The rear shell of a charging robot is formed in two ABS halves with 4 mm walls, which meet edge to edge on the centre line. We need something behind that joint to hold the halves together and in line. With x rearward and z up from the floor, the shell's outside on the centre line runs about through (-455, 1121), (-130, 1134), (80, 1179), (320, 1213), (495, 1203), (636, 1151), (720, 1085), (809, 800) and (837, 388). The joint starts behind a cross hoop, whose rear face is at x = -455, and ends on a level rib with its top at z = 388. Wiring below leaves 35 mm under the skin. The shell is lifted off by hand for service. 50 a year.

Two 4 mm edges give almost no area for glue, so the joint needs a backing that both halves can bond to. The spine is one curved strip, 20 mm thick, centred on the joint, which gives each half about 10 mm of bond along its whole length.

It is routed flat from 20 mm flame-retardant ABS sheet. The same plastic as the shell takes the same glue and grows equally with heat. Routing follows the roof's curve without a tool, which suits 50 a year.

The outer edge is drawn 0.15 mm inside the shell. The formed walls scatter by far more than that, so the glue must be a gap-filling methacrylate that takes up to 4 mm; a thin cement would bond only where the strip happens to touch. The strip is about 25 mm deep, so it stays clear of the wiring and stiffens the roof when the shell is lifted. It runs without a break over the roof and down the tail, and its square-cut ends meet the hoop, to which it is bonded too, and the rib.

The part in CadQuery (millimetres):

```python
"""Roof spine. From the hoop over the roof, and down the tail to the rib."""

import math
import cadquery as cq

COVER_WALL = 4
SHELL_EDGE = 365  # lower edge of the white shell
SHELL_SEAM = -465
SHELL_CONTOURS = [
    (300, -829, 832, 425, 5.7, 7.5, 2.6), (365, -828, 830, 425, 5.7, 7.5, 2.6), (600, -822, 821, 423, 5.6, 7.2, 2.6), (800, -808, 802, 415, 5.4, 6.8, 2.6),
    (950, -780, 774, 401, 5.3, 6.2, 2.6), (1030, -752, 745, 386, 5.2, 5.8, 2.65), (1078, -727, 720, 367, 5.2, 5.5, 2.7), (1099, -712, 702, 346, 5.2, 5.2, 2.7),
    (1106, -690, 690, 326, 5.2, 5, 2.7), (1112, -560, 682, 310, 5, 4.6, 2.7), (1121, -300, 674, 296, 4, 3.8, 2.6), (1129, -130, 664, 280, 3, 3, 2.5),
    (1147, -20, 636, 244, 2.5, 2.5, 2.3), (1176, 80, 580, 186, 2.2, 2.2, 2.2), (1201, 180, 495, 115, 2, 2, 2), (1211, 260, 410, 55, 2, 2, 2), (1213, 320, 350, 11, 2, 2, 2)]
RIDGE, ROOF_FROM = 0.028, 1030  # roof and tail fall away from the centre line, which gives the halves their draft
HOOP_BOND = 8
SPINE_T, SPINE_DEEP = 20, 25  # backs the joint of the rear halves
RIB_T = 8
SHELL_RIB_Z = 380
RIB_GLUE = 0.15


def polar(radius, angle):
    return radius * math.cos(math.radians(angle)), radius * math.sin(math.radians(angle))


def circle_of(diameter, count=12, start=0):
    return [polar(diameter / 2, start + 360 * k / count) for k in range(count)]


def eased(rows, count):
    """Outlines at close steps, on curves that pass through the given ones and never overshoot them."""
    steps = [math.dist(a[:4], b[:4]) ** 0.5 for a, b in zip(rows, rows[1:])]
    rates = [[(v - u) / h for u, v in zip(a, b)] for a, b, h in zip(rows, rows[1:], steps)]
    slopes = [rates[0], *([2 * p * q / (p + q) if p * q > 0 else 0 for p, q in zip(a, b)] for a, b in zip(rates, rates[1:])), rates[-1]]
    out = []
    for i in range(count):
        s, k = i * sum(steps) / (count - 1), 0
        while k < len(steps) - 1 and s > steps[k]:
            s, k = s - steps[k], k + 1
        t, h = s / steps[k], steps[k]
        out.append([(1 + 2 * t) * (1 - t) ** 2 * a + t * (1 - t) ** 2 * h * p + t * t * (3 - 2 * t) * b + t * t * (t - 1) * h * q
                    for a, b, p, q in zip(rows[k], rows[k + 1], slopes[k], slopes[k + 1])])
    return out


def contour(row, count=48):
    """Points round one level outline: a superellipse."""
    z, front, rear, half, nose, tail, flank = row
    points = []
    for c, s in circle_of(2, count, 180 / count):
        low, high = 0.9, 1.5
        for _ in range(40):
            r = (low + high) / 2
            low, high = (r, high) if abs(r * c) ** (tail if c > 0 else nose) + abs(r * s) ** flank < 1 else (low, r)
        points.append(cq.Vector((front + rear + (rear - front) * r * c) / 2, half * r * s, z))
    return points


def ridged(row):
    """One outline of the shell, with the fall toward both sides."""
    z, front, rear, half, *_ = row
    roof = min(max((z - ROOF_FROM) / 70, 0), 1)
    return [p + cq.Vector(max(2 * p.x - front - rear, 0) / (rear - front) * (1 - roof), 0, roof) * (RIDGE * (0.6 * half - abs(p.y)))
            for p in contour(row)]


def skin(grid, wall):
    """The solid through these outlines; with a wall, the room inside it."""
    count = len(grid)
    wires = []
    for i, level in enumerate(grid):
        below, above = grid[max(i - 1, 0)], grid[min(i + 1, count - 1)]
        points = [p - (level[(k + 1) % len(level)] - level[k - 1]).cross(above[k] - below[k]).normalized() * wall for k, p in enumerate(level)]
        if i in (0, count - 1):
            points = [cq.Vector(p.x, p.y, points[0].z) for p in points]
        wires.append(cq.Wire.assembleEdges([cq.Edge.makeSpline(points, periodic=True, parameters=list(range(len(points) + 1)))]))
    return cq.Solid.makeLoft(wires)


def shell_body(wall=0):
    return skin([ridged(row) for row in eased(SHELL_CONTOURS, 36)], wall)


FAR = 1300
FRAME_FOOT, HOOP_STEP = SHELL_RIB_Z + RIB_T + RIB_GLUE, SHELL_SEAM + 2


def under_shell(y, low, high, outer, inner, count=96):
    """The two sides of a band in the upright plane at y, as (x, z) points at two depths under the shell's inside; it runs from low to high along x, or down to the rib."""
    corners = [(low, FRAME_FOOT), (high, FRAME_FOOT), (high, FRAME_FOOT + FAR), (low, FRAME_FOOT + FAR)]
    limits = cq.Face.makeFromWires(cq.Wire.makePolygon([cq.Vector(x, y, z) for x, z in corners], close=True))
    section = cq.Workplane(obj=limits.intersect(shell_body(COVER_WALL)))
    line = cq.Wire.assembleEdges(section.edges("not(<X or <Z)").vals())

    across = cq.Vector(0, 1, 0)
    inward = math.copysign(1, line.tangentAt(0.5).cross(across).dot(cq.Vector(0, y, SHELL_EDGE) - line.positionAt(0.5)))
    sides = []
    for depth in (outer, inner):
        points = []
        for k in range(count + 1):
            p = line.positionAt(k / count) + line.tangentAt(k / count).cross(across) * (inward * depth)
            points.append((p.x, p.z))
        for k in (0, -1):  # the ends are cut square
            end = line.positionAt(-k)
            points[k] = (points[k][0], FRAME_FOOT) if end.z < FRAME_FOOT + 1 else (end.x, points[k][1])
        sides.append(points)
    return sides


def arcs(sketch, points):
    """Go on from the first point through the others, in arcs."""
    for k in range(1, len(points) - 1, 2):
        sketch = sketch.threePointArc(points[k], points[k + 1])
    return sketch


top, bottom = under_shell(-SPINE_T / 2, HOOP_STEP + HOOP_BOND + RIB_GLUE, FAR, RIB_GLUE, SPINE_DEEP, count=120)

spine = arcs(cq.Workplane("XZ", origin=(0, SPINE_T / 2, 0)).moveTo(*top[0]), top)
spine = arcs(spine.lineTo(*bottom[-1]), bottom[::-1]).close().extrude(SPINE_T)

result = spine
```
